Cables run up through the middle of a robot's base gearbox, inside a 45 mm tube that turns with the arm, and a fixed barrier has to keep the gear oil away from them. Heights are from the underside of the base's 20 mm deck: the barrier locates in a 55 mm bore there (its mouth recessed to 59 mm, 1.1 mm deep, for an O-ring of 1.5 mm cord), is held from below by four M5 threads on a 68 mm circle, passes gearing with a 56 mm bore, and meets a 55 × 68 × 8 lip seal at 110 to 118 mm, whose lip runs at 112 and turns with the arm at up to 220°/s. The casting above closes at 121 mm and a turning arm passes 19 mm below the deck; 600 a year.

The seal lip rubs on this part for the robot's whole life, so it is turned from C45, then hardened and ground on the outside. One diameter, 54.96 mm, serves both as the fit in the deck and as the seal's track, and clears the gearing by 0.5 mm.

The bore is 48 mm. It leaves 1.5 mm around the turning tube and a wall of about 3.5 mm. The sleeve ends at 120 mm, 1 mm under the casting. Its last 5 mm taper by 1.8 mm in radius so that the seal slides on without turning its lip, and the lip at 112 still runs on the full diameter.

Below the deck a flange 80 mm across and 4 mm thick takes the four screws. It squeezes the O-ring in its recess from 1.5 to 1.1 mm, which stops the oil that creeps down through the fit in the deck. With their heads it stays well clear of the turning arm.

The model, in FreeCAD:

```python
"""Cable sleeve."""

import math
import FreeCAD as App
import Part
from FreeCAD import Vector

Z = Vector(0, 0, 1)
CLEAR = {3: 3.4, 4: 4.5, 5: 5.5, 6: 6.6, 8: 9, 10: 11, 16: 18}


def polar(radius, angle):
    return radius * math.cos(math.radians(angle)), radius * math.sin(math.radians(angle))


FIT = 0.02
SLEEVE_SEAT_D = 55
SLEEVE_LENGTH = 120
SLEEVE_LEAD = (1.8, 5)
SLEEVE_BOLTS = [Vector(*polar(34, 45 + k * 90), -4) for k in range(4)]
C = 0.5  # chamfer

SLEEVE_R = SLEEVE_SEAT_D / 2 - FIT
SLEEVE = ([(40 - C, -4), (40, -4 + C), (40, 0), (SLEEVE_R, 0),
           (SLEEVE_R, SLEEVE_LENGTH - SLEEVE_LEAD[1]), (SLEEVE_R - SLEEVE_LEAD[0], SLEEVE_LENGTH)],
          [(26, -4), (24, -2), (24, SLEEVE_LENGTH - C), (24 + C, SLEEVE_LENGTH)])


def turned(shape):
    """Revolves a half section (radius, height) about Z."""
    outside, inside = shape
    points = [Vector(r, 0, z) for r, z in outside + inside[::-1]]
    face = Part.Face(Part.makePolygon(points + points[:1]))
    return face.revolve(Vector(0, 0, 0), Z, 360)


sleeve = turned(SLEEVE)
holes = [Part.makeCylinder(CLEAR[5] / 2, 4 + 2 * 0.5, p - Z * 0.5, Z) for p in SLEEVE_BOLTS]
sleeve = sleeve.cut(holes)

result = sleeve
Part.show(result)
```
